Inside the bracket of a drum leg, this part pulls the leg sideways into a vee when a wing nut is tightened by hand. Distances are from the clamped leg's axis. The leg is 9 mm thick, 9.3 mm over its knurl, and spare legs measure 9.53 mm. It is pushed through lengthwise without the user seeing this part. On the nut's side the bracket's wall runs from 9 to 13 mm and has a 9 mm hole; the M8 nut beyond it is 10 mm high. On the other side the wall runs from 5.8 to 8 mm and has a window 13 mm wide along the leg and 13.5 mm across it, which can stop this part turning. The nut's pull is 940 N at 1.5 N m and 1,560 N at 2.5 N m. The need is 15,000 a year.

The pull runs from a thread into an eye, which cold-headed steel gives in one piece. The thread is rolled, the eye drilled across and the whole chromed.

The eye is 12.5 mm square, so the bracket's window holds it against turning. Its hole is 9.7 mm, to pass the knurl and the spare leg, and is set 0.35 mm toward the nut. The back of the hole then touches the 9 mm leg exactly where it is clamped. Both mouths are countersunk to 11.7 mm to lead the leg in.

The sides of the eye are 1.4 mm thick. After countersinks and rounded corners they have about 30 mm² together: 1,560 / 30 = 52 MPa.

The eye's front face is at 8 mm, which leaves 1 mm to draw up before it meets the wall. The tip is at 23 mm, level with the top of the nut, so the whole nut is engaged. A shallow cross is struck into it.

CAD program (FreeCAD, mm):

```python
"""Eye bolt."""

import FreeCAD as App
import Part
from FreeCAD import Vector

LEG_BORE = 9.7
EYE_SQUARE = 12.5
EYE_CORNER = 2
EYE_BACK = 7.5
EYE_FRONT = 8
EYE_SINK = 11.7
BOLT_D = 8
BOLT_TIP = 23
MARK_L, MARK_W, MARK_DEEP = 5.4, 1.2, 0.8  # the cross struck into the bolt's tip
LEG_D = 9

EYE_Z = (LEG_BORE - LEG_D) / 2
EYE_MOUTHS = [
    (Vector(0, EYE_SQUARE / 2, EYE_Z), Vector(0, -1, 0)),
    (Vector(0, -EYE_SQUARE / 2, EYE_Z), Vector(0, 1, 0)),
]

# the eye
eye = Part.makeBox(
    EYE_SQUARE,
    EYE_SQUARE,
    EYE_BACK + EYE_FRONT,
    Vector(-EYE_SQUARE / 2, -EYE_SQUARE / 2, -EYE_BACK),
)
eye = eye.makeFillet(EYE_CORNER, [e for e in eye.Edges if e.BoundBox.ZLength > 1])

shank = Part.makeCylinder(BOLT_D / 2, BOLT_TIP)
shank = shank.makeChamfer(
    0.8, [e for e in shank.Edges if e.CenterOfMass.z > BOLT_TIP - 0.1]
)
bolt = eye.fuse(shank).removeSplitter()

bore_start, bore_dir = EYE_MOUTHS[0]
bolt = bolt.cut(
    Part.makeCylinder(LEG_BORE / 2, EYE_SQUARE + 2, bore_start - bore_dir, bore_dir)
)
for mouth, inward in EYE_MOUTHS:  # countersunk to lead the leg in
    bolt = bolt.cut(Part.makeCone(EYE_SINK / 2, 0, EYE_SINK / 2, mouth, inward))

mark_z = BOLT_TIP - MARK_DEEP
cross_mark = Part.makeBox(
    MARK_L, MARK_W, MARK_DEEP, Vector(-MARK_L / 2, -MARK_W / 2, mark_z)
).fuse(
    Part.makeBox(MARK_W, MARK_L, MARK_DEEP, Vector(-MARK_W / 2, -MARK_L / 2, mark_z))
).removeSplitter()

result = bolt.cut(cross_mark).removeSplitter()
Part.show(result)
```
